Two lenses in a binocular eyepiece have to be held 21.5 mm apart, edge to edge, inside a metal tube. In front is the field lens: 24.1 diameter, with a flat land outside 22 mm and a crown that bulges 1.9 mm toward your part. Behind is the eye doublet: 22.1 diameter, with its land outside 19.3 mm and a crown that bulges 2.8 mm toward your part. The tube's bore is 24.2 for the first 20 mm and 22.2 after that. A threaded ring clamps the whole stack by hand torque. The part must drop in freely, block stray light and leave the image beam open. Cost matters, as we use 100,000 a year.

A light clamping load and 100,000 a year make this an injection moulding in black ABS, opaque and cheap. It is a plain cone: outside 23.9 falling to 21.7, bore 22 falling to 19.5. Each end bears on the flat land of its lens. But play in the tube lets the part and a lens sit about 0.2 mm off each other, and a plain bore would clear the field lens's crown by nothing and the doublet's by only 0.1 mm. Its edge could ride up on a crown and tilt the lens, so both ends of the bore have a 0.3 mm chamfer. That leaves at least 0.1 mm beside either crown with the play at its worst. The wall is about 1 mm, and the cone gives the mould its draft.

The gate is the other problem. Any stub left on a 23.9 outside would foul the 24.2 tube, with only 0.15 mm to spare. So one side has a drafted flat, 0.45 deep at the front, and the gate sits there, 0.6 mm clear of the tube. The bore follows the flat, which keeps the wall from thinning to half. It starts to do so 0.5 mm behind the front end, so it stays clear of the field lens's crown. At the middle of the flat the chamfer leaves the front edge only 0.2 mm wide, but away from the flat the edge is 0.65 mm wide and takes the light clamping load.

The part in CadQuery (millimetres):

```python
"""Lens spacer. An opaque cone with a drafted flat for its gate. The bore follows the flat from 0.5 mm behind the front end (z = 0), beside the field lens's crown but clear of it."""

import cadquery as cq

FIELD_D, FIELD_CLEAR, FIELD_LENS = 24.1, 22, (68, 70.5)
OCULAR_D, OCULAR_CLEAR, EYE_LENS = 22.1, 19.5, (92, 98)
SPACER_D, GATE_FLAT = FIELD_D - 0.2, 0.45  # the flat keeps the spacer's gate off the tube's bore
CHAMFER = 0.3  # at both ends of the bore, keeps them off the lenses' crowns whatever the play in the tube


def profile(*points):
    """Half section of a round piece, from (radius, z) corners."""
    return cq.Workplane("XZ").polyline(points).close()


def cone(bottom_radius, top_radius):
    return profile((0, 0), (bottom_radius, 0), (top_radius, length), (0, length)).revolve(
        360, (0, 0, 0), (0, 1, 0)
    )


def flat(d, z):
    return profile(
        (d / 2 - GATE_FLAT, z), (d, z), (d, length), (d / 2 - GATE_FLAT - 0.4, length)
    ).extrude(SPACER_D, both=True)


length = EYE_LENS[0] - FIELD_LENS[1]
bore = profile(
    (0, 0),
    (FIELD_CLEAR / 2 + CHAMFER, 0),
    (FIELD_CLEAR / 2, CHAMFER),
    (OCULAR_CLEAR / 2, length - CHAMFER),
    (OCULAR_CLEAR / 2 + CHAMFER, length),
    (0, length),
).revolve(360, (0, 0, 0), (0, 1, 0)).cut(flat(FIELD_CLEAR, 0.5))
spacer = cone(SPACER_D / 2, OCULAR_D / 2 - 0.2).cut(flat(SPACER_D, 0)).cut(bore)

result = spacer
```
